Users reach the objectives and colour filters of a bench microscope through a low door in its left side. Design that door, 600 a year. Datum: its hinge axis, at mid-width.

- **Opening:** 170 wide, top edge 142 above. A ledge lies 16.5 outward.
- **Outer surface to continue:** about 10.5 outward at 11 below, 15 at 41 above, 31 at 106 above, 32 at the top.
- **Pivots:** 4 mm shoulders, 5 long, on the ends of a base plate tongue 100 wide. The plate's underside is 4 below the axis.
- **Foam strip:** meets the inner face 4 to 9 above.
- **Thumb screw:** M4, 20 toward the front, 122 above; it must stay with the door when undone.
- **Magnets, 6 x 2:** 5 toward the front at 122 above, and 40 toward the back at 115 above.

It drops open to 90° and stops there, taking 10 N at its free edge. Keep out light. Ethanol wipes outside, electronics inside.

The door must continue a curved side and also hold pivots, magnets and a captive screw. Moulded PC-ABS V0 does this in one piece with a 3 mm skin, and is flame-retardant. Ethanol resistance is to be tested.

- **Open stop:** a heel 100 mm wide runs along the foot. At 90° its end lies flat under the base plate. With 10 N at the free edge it sees about 10 x 141 / 10 = 141 N, spread over that width.
- **Lugs:** two, 3.3 mm thick, sit outside the tongue. They share about 150 N, so each sees 75 / (4.8 x 3.3) = 4.7 MPa beside its bore. The 4.2 mm bores are drilled and turn freely on the shoulders.
- **Finger recess:** its 3 mm floor ends on the ledge's plane. That floor also holds both magnets, in pockets 2 mm deep, and the tapped M4 hole that keeps the undone screw.
- **Fit:** about 1 mm at sides and top lets the door swing.
- **Light:** the foam strip closes only the foot, and alone would leave the 1 mm joint open up both sides and along the top. So a U of black self-adhesive foam, 6 wide and 3 thick, is glued inside the skin along these edges, from the strip upward. It juts 2 past them, 1 more than the joint, so the opening presses on it all the way. On the skin's 3 mm edge, each closing would rub the foam sideways off its glue.

The inside also has a field of ribs, and the outside a raised, more upright panel.

CAD program (build123d, mm):

```python
"""Side door. Built shut, about its hinge line."""

import math
from functools import cache
from build123d import *

CUT, KEEP = Mode.SUBTRACT, Mode.INTERSECT
ON_FLOOR = (Align.CENTER, Align.CENTER, Align.MIN)
SKIN = 3
GAP = 0.7
DRAFT = 1
BOTTOM, SEAM, TOP = 22, 240, 440
HOOD_SIDE = [(209.5, SEAM, 0), (208, 330, 600), (198, TOP + 10, 0)]
TUB_SIDE = [(209.5, SEAM, 0), (207.5, 140, 150), (191, 75, 150), (185.5, BOTTOM - 10, 0)]
SIDE_Y, SIDE_W, SIDE_TOP, LEDGE_X = -50, 170, 176, -192.5
SIDE_AXIS = (-176, 34)
TONGUE_W = 100
LATCH_AT, DOOR_MAGNET_AT, CATCH_AT = (-70, 156), (-10, 149), (-55, 156)  # y, z


def rod(d, z0, z1, mode=Mode.ADD):
    with Locations((0, 0, z0)):
        Cylinder(d / 2, z1 - z0, align=ON_FLOOR, mode=mode)


def holes(d, points, face, depth):
    """Holes at points of a plane, from the plane inward."""
    with Locations(face), Locations(*points):
        rod(d, -depth, 0, CUT)


def facing(way, at):
    """The plane through a point that looks along a way; its x is level."""
    x_dir = (1, 0, 0) if way[2] else Vector(0, 0, 1).cross(Vector(way))
    return Plane(at, x_dir, way)


UP = (0, 0, 1)
LEFT = (-1, 0, 0)
RIGHT = (1, 0, 0)
FRONT = (0, -1, 0)


def drafted(plane, w, h, r, length, draft=DRAFT):
    """A rounded rectangle on a plane that widens by the draft along the plane's normal."""
    grow = length * math.tan(math.radians(draft))
    with BuildPart() as prism:
        for rise, more in ((0, 0), (length, grow)):
            with BuildSketch(plane.offset(rise)):
                if w == h == 2 * r:
                    Circle(r + more)
                elif h == 2 * r:
                    SlotOverall(w + 2 * more, h + 2 * more)
                else:
                    RectangleRounded(w + 2 * more, h + 2 * more, r + more)
        loft(ruled=True)
    return prism.part


def outline(left, right, inset=0):
    """Two outlines joined into a face that runs on past the seam."""
    def longer(rows):
        (u0, z0, _), (u1, z1, _) = rows[:2]
        return [(u0 + (u0 - u1) / 4, z0 + (z0 - z1) / 4, 0), *rows[1:]]
    corners = (longer(left) + longer(right)[::-1])[::1 if left[1][1] < SEAM else -1]
    points, blends = [Vector(c[:2]) for c in corners], []
    for k, (_, _, r) in enumerate(corners):
        before, after = (points[k] - points[k - 1]).normalized(), (points[(k + 1) % len(points)] - points[k]).normalized()
        inward = Vector(UP).cross(before + after) / (1 + before.dot(after))
        blends.append((points[k] + inward * inset, r and r - inset * math.copysign(1, before.cross(after).Z)))
    with BuildSketch() as face:
        Polygon(*[at for at, _ in blends], align=None)
        for at, r in blends:
            if r:
                fillet(face.vertices().sort_by_distance(at)[0], r)
    return face.sketch


@cache
def flanks(hood, inset=0):
    """All that lies between the two side walls."""
    side = HOOD_SIDE if hood else TUB_SIDE
    with BuildPart() as part:
        with BuildSketch(Plane.XZ):
            add(outline([(-x, z, r) for x, z, r in side], side, inset))
        extrude(amount=300, both=True)
    return part.part


def lug(eye, door, r, width, web, bore):
    """An eye on a plane across a hinge line. Its web runs to the door, and thickens that way by the draft."""
    with BuildPart() as part:
        with BuildSketch(eye):
            Circle(r)
            Polygon(*web, align=None)
            Circle(bore / 2, mode=CUT)
        extrude(amount=width, both=True)
        add(drafted(facing(door, eye.origin - Vector(door) * (r + 1)), width, 120, 0.5, 120, 0.6), mode=KEEP)
    return part.part


x, z = SIDE_AXIS
low, high, floor = BOTTOM + 1, SIDE_TOP - GAP, LEDGE_X - SKIN
with BuildPart() as part:
    add(drafted(facing(RIGHT, (-212, SIDE_Y, (low + high) / 2)), SIDE_W - 2 * GAP, high - low, 11, 32, -DRAFT))
    add(flanks(False), mode=KEEP)
    bulge = drafted(facing(RIGHT, (-205, SIDE_Y + 24, 92)), 92, 88, 8, 22, 10)  # stays upright where the shell draws in
    add(bulge - flanks(False, 1))
    with BuildPart(mode=CUT):
        add(flanks(False, SKIN))  # a U of black foam is glued to this inner face, along its sides and top
        add(drafted(facing(RIGHT, (-205 + SKIN, SIDE_Y + 24, 92)), 87, 83, 5.5, 22, 10))
        add(drafted(facing(LEFT, (LEDGE_X, SIDE_Y, LATCH_AT[1] - 1)), 124, 28, 14, 16, 8), mode=CUT)
        add(drafted(facing(LEFT, (x - 4, SIDE_Y, low + 1)), TONGUE_W, 3, 0.5, 8), mode=CUT)  # heel: the open stop
        with BuildPart(mode=CUT):  # a field of ribs
            add(drafted(facing(LEFT, (-183, SIDE_Y - 52, 90)), 44, 86, 3, 25))
            add(flanks(False, SKIN + 5), mode=CUT)
            for place in GridLocations(14, 14, 3, 6).local_locations:
                add(drafted(facing(LEFT, (-182, SIDE_Y - 52 + place.position.X, 90 + place.position.Y)), 12.4, 12.4, 1, 26, -DRAFT), mode=CUT)
    add(drafted(facing(LEFT, (floor, SIDE_Y, LATCH_AT[1] - 1)), 119, 23, 11.5, 16, 8), mode=CUT)  # finger recess
    holes(4, [(0, 0)], facing(LEFT, (floor, *LATCH_AT)), SKIN)  # tapped: it keeps the undone thumb screw
    holes(6.2, [DOOR_MAGNET_AT, CATCH_AT], facing(RIGHT, (LEDGE_X, 0, 0)), 2)  # magnets of the door switch and the catch
    for side in (-1, 1):
        add(lug(facing(FRONT, (x, SIDE_Y + side * (TONGUE_W / 2 + 2.25), z)), LEFT, 4.5, 3.3, [(0, -4.5), (0, 4.5), (-10, 4.8), (-9, -6)], 4.2))

result = part.part.translate((-x, -SIDE_Y, -z), transform=True)
```
